A 19 mm wide camera hangs between two upright plates in a quadcopter's nose, and we need that plate. Take x forward from the aircraft's centre and z up from the ground. The floor plate's top is at z = 8 mm and the top plate's underside at z = 33, set by standoffs. The floor has a slot 5.1 × 2.8 mm, 2.5 mm deep, at x = 75.5. The top plate has a blind pocket 4.1 × 2.8 mm, 1.7 mm deep, at x = 63.3, and its front edge is at x = 76.5.

The camera pivots on an M2 screw at x = 75.2, z = 20.5, with a second M2 screw 4 mm away, and tilts up from 0 to 45°. A standoff with a 5 mm waist stands at x = 68, its axis 3.35 mm outside the plate. Nose knocks must pass into the frame. During assembly the plate has to stand unaided until the top plate is on. Quantity: 20,000 a year.

Screws of its own would add parts, so the plate is trapped. It measures 25.1 mm between sole and shoulder in a 25 mm gap, and closing the frame clamps it.

It is routed from 2.5 mm carbon-epoxy plate, 3K twill with a 0/90 lay-up, which fits the 2.8 mm seats. The lower tab is 5 mm long and 2.2 mm deep, the upper one 4 mm long and 1.4 mm high, so neither touches bottom. Round reliefs beside the tabs let them seat fully.

The sole runs back to x = 66, behind the plate's centre of mass, so it stands by itself. A horn rises 0.1 mm ahead of the top plate's edge and shares a nose knock with the tabs.

The pivot hole is 2.1 mm. A curved slot of 4 mm radius runs from straight above the pivot to 45° behind it. At full tilt a 3.8 mm screw head clears the standoff by 0.3 mm.

The model, in CadQuery:

```python
"""Camera plate. Lies flat: its y is the frame's z."""

import math

import cadquery as cq

PLATE = 2.5
FOOT_HIGH = 8
CAGE_HIGH = 25
Z_ARM = FOOT_HIGH
Z_TOP = Z_ARM + CAGE_HIGH
Z_PAD = Z_TOP + PLATE
M2_CLEAR = 2.1
CAMERA_NIP = 0.05  # sole and shoulder each stand proud of the cage, so that the top screws clamp the plate
Z_SOLE, Z_SHOULDER = Z_ARM - CAMERA_NIP, Z_TOP + CAMERA_NIP
TAB_LEAD = 0.3
FOOT_TAB_X, FOOT_TAB_LONG, FOOT_TAB_DEEP = 75.5, 5, 2.2
BEAM_TAB_X, BEAM_TAB_LONG, BEAM_TAB_HIGH = 63.3, 4, 1.4
RELIEF = 1.6  # lets a square tab seat in a routed corner
HORN_X = 76.6
HEEL_X = 66  # behind the plate's centre of mass, so that it stands by itself
CAMERA_PLATE = [(HORN_X, Z_SHOULDER, 0), (HORN_X, Z_PAD + 0.3, 0.4), (83.6, 30.4, 14), (86.6, 23.5, 1.2), (76.3, 18, 1.5), (77.4, 12.4, 8),
                (80.4, 9.6, 1), (80.4, Z_SOLE, 0), (HEEL_X, Z_SOLE, 0), (HEEL_X, 9, 0.5), (70.4, 9.6, 1.5), (69.6, 15, 10), (66.8, 25.1, 1.5),
                (45, 26.8, 2), (42.4, 29.5, 2), (42.4, Z_SHOULDER, 0)]
CAMERA_PIVOT = (75.2, 20.5)  # the micro camera's M2 side screw; an ISO 4762 head clears the nose standoff at full tilt
TILT_RADIUS, TILT_FROM, TILT_RANGE = 4, 90, 45  # curved slot for the camera's second screw


def profile(corners):
    """A plate from corners (x, y, radius)."""
    body = cq.Workplane("XY").polyline([c[:2] for c in corners]).close().extrude(PLATE)
    for x, y, radius in corners:
        if radius:
            body = body.edges("|Z").edges(cq.selectors.NearestToPointSelector((x, y, PLATE / 2))).fillet(radius)
    return body


def around_pivot(radius, angle):
    """The point at a radius and an angle in degrees from the camera's pivot."""
    a = math.radians(angle)
    return CAMERA_PIVOT[0] + radius * math.cos(a), CAMERA_PIVOT[1] + radius * math.sin(a)


tabs = [(FOOT_TAB_X, Z_SOLE, FOOT_TAB_LONG, -FOOT_TAB_DEEP), (BEAM_TAB_X, Z_SHOULDER, BEAM_TAB_LONG, BEAM_TAB_HIGH)]
plate = profile(CAMERA_PLATE)
reliefs = [(HORN_X - RELIEF / 2, Z_SHOULDER)]
for x, z, long, high in tabs:
    plate = plate.union(profile([(x - long / 2, z, 0), (x - long / 2, z + high, TAB_LEAD), (x + long / 2, z + high, TAB_LEAD), (x + long / 2, z, 0)]))
    reliefs += [(x + side * (long / 2 + RELIEF / 2), z) for side in (1, -1)]
plate = plate.cut(cq.Workplane("XY").pushPoints(reliefs).circle(RELIEF / 2).extrude(PLATE))

inner, outer = TILT_RADIUS - M2_CLEAR / 2, TILT_RADIUS + M2_CLEAR / 2
tilt_mid, tilt_to = TILT_FROM + TILT_RANGE / 2, TILT_FROM + TILT_RANGE
tilt_slot = (
    cq.Workplane("XY")
    .moveTo(*around_pivot(outer, TILT_FROM))
    .threePointArc(around_pivot(outer, tilt_mid), around_pivot(outer, tilt_to))
    .tangentArcPoint(around_pivot(inner, tilt_to), relative=False)
    .threePointArc(around_pivot(inner, tilt_mid), around_pivot(inner, TILT_FROM))
    .tangentArcPoint(around_pivot(outer, TILT_FROM), relative=False)
    .close()
    .extrude(PLATE)
)
plate = plate.cut(tilt_slot)
plate = plate.cut(cq.Workplane("XY").moveTo(*CAMERA_PIVOT).circle(M2_CLEAR / 2).extrude(PLATE))

result = plate
```
